One arm of a drone carries a satellite antenna with compass on an upright mast, and this bracket joins the two. The arm is a 40 mm tube with a 0.7 mm wall that rises 4° outward. The mast stands truly upright, its axis 57 mm beside the tube's. Measured from the tube's axis, its 12 mm threaded foot hangs from a 16 mm shoulder at 6.3 mm up, and its nut bears at 17.7 mm down. Two antenna leads with 3.5 mm plugs must pass unseen from the hollow mast into the tube, through a hole in the tube's side level with its axis. The mast must not turn, or the heading is lost. A 51 mm collar slides along the tube to 6 mm inboard of the mast's plane. Mast and antenna load the bracket with about 5 N. Thirty a year, outdoors.

The load is small; the lead way and the mast's angle decide the shape. I mill it from 6061 and paint it.

A saddle, 2 mm thick, wraps the tube's outer half and 5 mm beyond, and is bonded and riveted above and below. It starts 6 mm inboard of the mast, where the collar's travel ends. The eye lies farther out than the collar reaches, so it can start at 10 mm and keep at least 2.7 mm of wall there round its 12.1 mm bore. Its end faces are cut square to the mast, which takes out the arm's 4°.

One straight 6.1 mm way runs through eye and web into the tube, wide enough for each 3.5 mm plug in turn. The web is 12.5 mm high to hold it. The way's outer end is threaded M6: the leads are guided across there, then a screw closes it, and its tip keys the mast.

The part in CadQuery (millimetres):

```python
"""Mast bracket. A saddle, bonded and riveted to the arm's outer side beyond the collar's travel, with an upright eye for the mast.
One straight way runs through eye, mast and web into the arm: with the key screw out, the antenna's leads are seen there and guided across, plugs and all.
The origin is on the tube's axis, level with the mast; x runs outward along the tube and z square to it, so the mast, on the -y side, leans 4 degrees here.
AXIS_Z and EYE_Z are heights above the ground that the drone stands on; RIVET_S is measured along the arm from the drone's centre."""

import math
import cadquery as cq

BOND = 0.15  # glue line between saddle and tube
DIHEDRAL = 4
AXIS_Z = 361
RIVET_S = 397
RIVET_HOLE = 3.1
TUBE_D = 40
MAST_S = RIVET_S
MAST_OUT = 57
MAST_THREAD_D = 12
COAX_WAY_D = 6.1
EYE_X = (-10, 9)
EYE_W = 18
EYE_Z = (371, 395)
MAST_KEY_D = 6
SADDLE_X, SADDLE_T, SADDLE_EAR, WEB_Z, WEB_R = -6, 2, 5, (-8, 4.5), 3.2


def cos(angle):
    return math.cos(math.radians(angle))


def sin(angle):
    return math.sin(math.radians(angle))


def eye_plane(z):
    """The plane square to the mast, on its axis, at a height above the ground."""
    out, up = MAST_S * cos(DIHEDRAL), z - AXIS_Z
    return cq.Plane(
        origin=(
            out * cos(DIHEDRAL) + up * sin(DIHEDRAL) - MAST_S,
            -MAST_OUT,
            up * cos(DIHEDRAL) - out * sin(DIHEDRAL),
        ),
        xDir=(cos(DIHEDRAL), 0, -sin(DIHEDRAL)),
        normal=(sin(DIHEDRAL), 0, cos(DIHEDRAL)),
    )


SADDLE_R, EYE_NECK, EYE_REACH = TUBE_D / 2 + BOND, MAST_OUT - EYE_W / 2, EYE_W + 2 * WEB_R + 1
LENGTH = EYE_X[1] - EYE_X[0]


def bracket_body():
    """Saddle, web and eye, drawn as seen along the arm."""
    low, high = (eye_plane(z).origin.z for z in EYE_Z)
    eye_low, eye_height = round(low - 2), round(high - low + 4)
    outer = SADDLE_R + SADDLE_T
    end = cq.Workplane("YZ", origin=(EYE_X[0], 0, 0))
    saddle = (
        end.moveTo(SADDLE_EAR, -outer)
        .lineTo(0, -outer)
        .threePointArc((-outer, 0), (0, outer))
        .lineTo(SADDLE_EAR, outer)
        .close()
        .extrude(LENGTH)
    )
    web = end.moveTo(-MAST_OUT / 2, sum(WEB_Z) / 2).rect(MAST_OUT, WEB_Z[1] - WEB_Z[0]).extrude(LENGTH)
    eye = end.moveTo(-MAST_OUT, eye_low + eye_height / 2).rect(EYE_W, eye_height).extrude(LENGTH)
    tube = end.moveTo(SADDLE_EAR, 0).slot2D(2 * SADDLE_EAR + 2 * SADDLE_R, 2 * SADDLE_R).extrude(LENGTH)
    return (
        saddle.union(web)
        .union(eye)
        .edges("|X")
        .edges(
            cq.selectors.BoxSelector(
                (EYE_X[0], -EYE_NECK - 1, WEB_Z[0] - 0.5),
                (EYE_X[1], -SADDLE_R / 2, WEB_Z[1] + 0.5),
            )
        )
        .fillet(WEB_R)
        .cut(tube)
    )


bracket = bracket_body().cut(
    cq.Workplane(origin=(EYE_X[0], -EYE_NECK, -TUBE_D)).box(
        SADDLE_X - EYE_X[0], EYE_NECK + SADDLE_R, 2 * TUBE_D, centered=False
    )
)

# eye ends, square to the mast
for z, depth in zip(EYE_Z, (-10, 10)):
    bracket = bracket.cut(cq.Workplane(eye_plane(z)).rect(TUBE_D, EYE_REACH).extrude(depth))

# mast bore
bracket = bracket.cut(
    cq.Workplane(eye_plane(EYE_Z[1])).circle((MAST_THREAD_D + 0.1) / 2).extrude(EYE_Z[0] - EYE_Z[1])
)

# way for the leads, and the key screw's hole in line with it
mast = cq.Workplane("XZ", origin=(0, -MAST_OUT, 0))
bracket = bracket.cut(mast.circle(COAX_WAY_D / 2).extrude(-(MAST_OUT - SADDLE_R + 1)))
bracket = bracket.cut(mast.circle(MAST_KEY_D / 2).extrude(EYE_W / 2))

# rivet holes, top and bottom of the saddle
bracket = bracket.cut(cq.Workplane("XY").circle(RIVET_HOLE / 2).extrude(SADDLE_R + SADDLE_T + 1, both=True))

result = bracket
```
